The battery, lift motor and circuit boards of a rack-lifting robot stand in an open well, and need a cover against hands and dirt that still lets warm air out. With x from the centre line, y rearward from the wheel axle and heights from the top plate, the well's opening is ±113 mm wide and runs from −148 to 192. Between y −44 and 44 it widens to ±166, over the circuit boards. M4 threads lie at x ±123, y −120 and 165. A battery strap crosses at y 84 to 124, its feet and screws 5.5 mm high out to x ±130. The motor's encoder reaches 47 mm high. A limit switch at x 0, height 41, pokes out through the rear end. The deck leaves ±132 mm, and the lifting plate comes down to 102 mm. A fitter must reach the battery plugs near the middle, and a camera there looks up. It carries no load; 400 are made a year.

A light box without load can be thin sheet: I fold it from 1.5 mm DC01, with two feet along the sides and two end walls. It is 56 mm high inside, 9 mm over the encoder, and far below the lifting plate.

The feet reach x ±130, just inside the deck's edge, and take four M4 screws. Where the opening widens, they bridge it and the deck covers the rest, but the sheet alone would leave a slit 2 mm wide and 88 mm long beside each foot, and dirt could fall through it onto the boards. Cover and deck can each shift 0.75 mm in their screw holes, so the slit can grow to 3.5 mm. Once the deck is on, each foot therefore gets a soft foam strip, 15 × 3 mm and 100 mm long, glued on top of the foot alone and reaching from x ±121 to ±136, so that it lies over the deck's edge, by 4 mm, or 2.5 mm when the slit is at its widest. It lifts off with the cover. The feet are notched 44 mm wide and 7 mm high over the strap, so the cover comes off while the battery stays strapped. A 12 mm slot in the rear wall, open at the foot, lets the cover drop down over the limit switch.

The top has a 96 × 168 mm opening for hand and camera, with four 5.4 mm holes for the clinch nuts of a hatch. Fourteen upright slots in each side, 24 × 6 mm, let the heat out. They are in the walls, so things dropped from above don't fall in.

The model, in FreeCAD:

```python
"""Well cover. Keeps hands and dirt from the belts, boards and battery. It is notched over the strap and the upper limit switch."""

import math

import FreeCAD as App
import Part
from FreeCAD import Vector

SEAM = 0.5
TOP_Z0, TOP_T = 212, 4
TOP_Z1 = TOP_Z0 + TOP_T
LIFT_DOWN = 2
LIFT_UP = 68
FLAG_Z = 187
SWITCH_Z = (FLAG_Z - LIFT_DOWN - 2, FLAG_Z + LIFT_UP + 2)  # each trips on the edge of the flag, 2 mm before the stop
BATTERY_Y = 104
STRAP_W = 40
STRAP_FOOT_X = 130
STRAP_BOLT_X = 123
HOOD_X, HOOD_Y, HOOD_H, HOOD_T, HOOD_SCREWS = 114, (-150, 194), 56, 1.5, [(s * STRAP_BOLT_X, y) for s in (1, -1) for y in (-120, 165)]
HATCH_OPENING = (96, 168, 8)
HATCH_SCREWS = [(x, y) for x in (-56, 56) for y in (-60, 60)]
CLINCH_HOLE = 5.4
VENT, VENT_Y, VENT_Z = (24, 6), range(-126, 70, 14), 32
CLEAR = {3: 3.4, 4: 4.5, 5: 5.5, 6: 6.6, 8: 9, 10: 11}


def holes(points, z, d, depth):
    """Holes that run down from height z."""
    return [Part.makeCylinder(d / 2, depth, Vector(x, y, z - depth)) for x, y in points]


def block(x0, x1, y0, y1, z0, z1):
    return Part.makeBox(x1 - x0, y1 - y0, z1 - z0, Vector(x0, y0, z0))


def rounded(length, width, r, z=0):
    x, y = length / 2, width / 2
    return polygon([(Vector(-x, -y, z), r), (Vector(x, -y, z), r), (Vector(x, y, z), r), (Vector(-x, y, z), r)])


def polygon(points):
    """A face through square corners (point, radius); radius 0 leaves the corner sharp."""
    corners = []
    for k, (p, r) in enumerate(points):
        before = (points[k - 1][0] - p).normalize()
        after = (points[(k + 1) % len(points)][0] - p).normalize()
        middle = p + (before + after) * (r * (1 - math.sqrt(0.5)))
        corners.append((p + before * r, middle, p + after * r))
    edges = []
    for k, (start, middle, end) in enumerate(corners):
        if points[k][1] > 0:
            edges.append(Part.Arc(start, middle, end).toShape())
        edges.append(Part.LineSegment(end, corners[(k + 1) % len(corners)][0]).toShape())
    return Part.Face(Part.Wire(edges))


def bent(path, t, r, normal):
    """The section of a sheet of thickness t that lies to the left of path, seen against normal, with square bends of inner radius r."""
    ways = [(b - a).normalize() for a, b in zip(path, path[1:])]
    lefts = [normal.cross(w) * t for w in ways]
    near, far = [(path[0], 0)], [(path[0] + lefts[0], 0)]
    for k, p in enumerate(path[1:-1]):
        turns_left = ways[k].cross(ways[k + 1]).dot(normal) > 0
        near.append((p, r + t if turns_left else r))
        far.append((p + lefts[k] + lefts[k + 1], r if turns_left else r + t))
    return polygon([*near, (path[-1], 0), (path[-1] + lefts[-1], 0), *far[::-1]])


def hat(top_x, foot_x, height, t, r, y):
    """The section across x of a bracket that stands on two feet; top_x and height are taken inside."""
    path = [(-foot_x, 0), (-top_x, 0), (-top_x, height), (top_x, height), (top_x, 0), (foot_x, 0)]
    return bent([Vector(x, y, z) for x, z in path], t, r, Vector(0, -1, 0))


def slot(length, width, x, y, z):
    """An upright slot across x, centred on the point."""
    r, h = width / 2, (length - width) / 2
    a, b = Vector(x, y - r, z - h), Vector(x, y + r, z - h)
    c, d = Vector(x, y + r, z + h), Vector(x, y - r, z + h)
    return Part.Face(Part.Wire([
        Part.Arc(a, Vector(x, y, z - h - r), b).toShape(),
        Part.LineSegment(b, c).toShape(),
        Part.Arc(c, Vector(x, y, z + h + r), d).toShape(),
        Part.LineSegment(d, a).toShape(),
    ]))


(y0, y1), t = HOOD_Y, HOOD_T
# a foam strip, glued on later and not drawn here, closes the slit between each foot and the deck
cover = hat(HOOD_X, STRAP_FOOT_X, HOOD_H, t, t, y0 + 2 * t).extrude(Vector(0, y1 - y0 - 4 * t, 0))
end_x = HOOD_X - 2 * t
ends = bent([Vector(-end_x, y, z) for y, z in [(y0, SEAM), (y0, HOOD_H), (y1, HOOD_H), (y1, SEAM)]], t, t, Vector(1, 0, 0))
cover = cover.fuse(ends.extrude(Vector(2 * end_x, 0, 0))).removeSplitter()

cover = cover.cut(block(-STRAP_FOOT_X, STRAP_FOOT_X, BATTERY_Y - STRAP_W / 2 - 2, BATTERY_Y + STRAP_W / 2 + 2, 0, 7))
cover = cover.cut(block(-6, 6, y1 - t, y1 + t, 0, SWITCH_Z[1] + 6 - TOP_Z1))
vents = [slot(*VENT, -STRAP_FOOT_X, y, VENT_Z).extrude(Vector(2 * STRAP_FOOT_X, 0, 0)) for y in VENT_Y]
cover = cover.cut(vents)
cover = cover.cut(rounded(*HATCH_OPENING, HOOD_H).extrude(Vector(0, 0, t)))
cover = cover.cut(holes(HATCH_SCREWS, HOOD_H + t, CLINCH_HOLE, t))
cover = cover.cut(holes(HOOD_SCREWS, t, CLEAR[5], t))

result = cover.removeSplitter()
Part.show(result)
```
